Two right-angle gearboxes lie in a welding arm's forearm, each driving a toothed belt to the wrist. Each needs a mount that lets its belt be tensioned. Positions are from the gearbox's output axis, with "ahead" toward the wrist.

- Gearbox: a 40 mm square body with four M3 threads on a 26 mm square in its base. Its neck runs 50 mm back from the axis.
- Forearm: flat milled pads, with two M4 threads 28 mm ahead, 1 and 13 mm to one side.
- Travel along the belt: 1.5 mm each way.
- Belt pull: up to 120 N, 59 mm above the pads, which tips the gearbox forward.
- A separate clamp presses on the neck from above.
- The gearboxes lie side by side, 51 mm between axes.
- The pads lie in a bay. Beside one gearbox, on the side away from the M4 threads, its wall runs 21 mm from the axis. From 22 mm ahead it slants in to 18 mm at 31 mm ahead, then turns an 8 mm corner into the front wall, 37 mm ahead.
- 1,000 a year.

The plate has to slide on its pads, so nothing may stand out underneath. The four gearbox screws are countersunk from below, 6.8 mm wide. The sheet is 3.04 mm thick, so their heads fit within it.

The outline is 85 × 39 mm. It reaches back 50 mm to the end of the neck, and 35 mm ahead. The front edge is what the gearbox tips about: the belt's 120 × 0.059 = 7 N m works against the clamp from there. At 39 mm the plate is narrower than the gearbox and stays clear of the one beside it. One front corner is rounded to 14 mm, which keeps it off the bay's wall at the end of travel.

Two slots, 4.5 mm wide with 1.5 mm of travel each way, lie ahead of the gearbox, where a key reaches their screws. On one gearbox the outer screw lies under the edge of the belt, so it takes a ball-ended key, leaned 5° toward the belt's middle. At the end of travel a 7 mm screw head still clears the body by 3 mm.

It is laser cut from mild steel, drilled and countersunk in a jig, and zinc plated.

The part in CadQuery (millimetres):

```python
"""Wrist motor plate."""

import cadquery as cq

SLIDE_SCREWS = [(28, -1), (28, -13)]
SLIDE_TRAVEL = 1.5
SHEET = 3.04
CLEARANCE = {3: 3.4, 4: 4.5, 5: 5.5, 6: 6.6, 8: 9, 10: 11, 12: 13.5, 16: 17.5}

GEARBOX = 40
GEARBOX_NECK = 30
GEARBOX_FEET = 26
COUNTERSINK = 6.8

PLATE_REAR, PLATE_FRONT, PLATE_SIDE = -GEARBOX / 2 - GEARBOX_NECK, 35, 19.5

slots = (
    cq.Workplane("XY")
    .pushPoints(SLIDE_SCREWS)
    .slot2D(2 * SLIDE_TRAVEL + 4.5, 4.5)
    .extrude(SHEET)
)

plate = (
    cq.Workplane("XY", origin=(PLATE_REAR, 0, 0))
    .box(PLATE_FRONT - PLATE_REAR, 2 * PLATE_SIDE, SHEET, centered=(False, True, False))
    .edges("|Z and <X").fillet(3)
    .edges("|Z and >X and <Y").fillet(6)
    .edges("|Z and >X and >Y").fillet(14)
    .cut(slots)
    .faces("<Z").workplane(origin=(0, 0, 0))
    .rect(GEARBOX_FEET, GEARBOX_FEET, forConstruction=True)
    .vertices()
    .cskHole(CLEARANCE[3], COUNTERSINK, 90)
)

result = plate
```
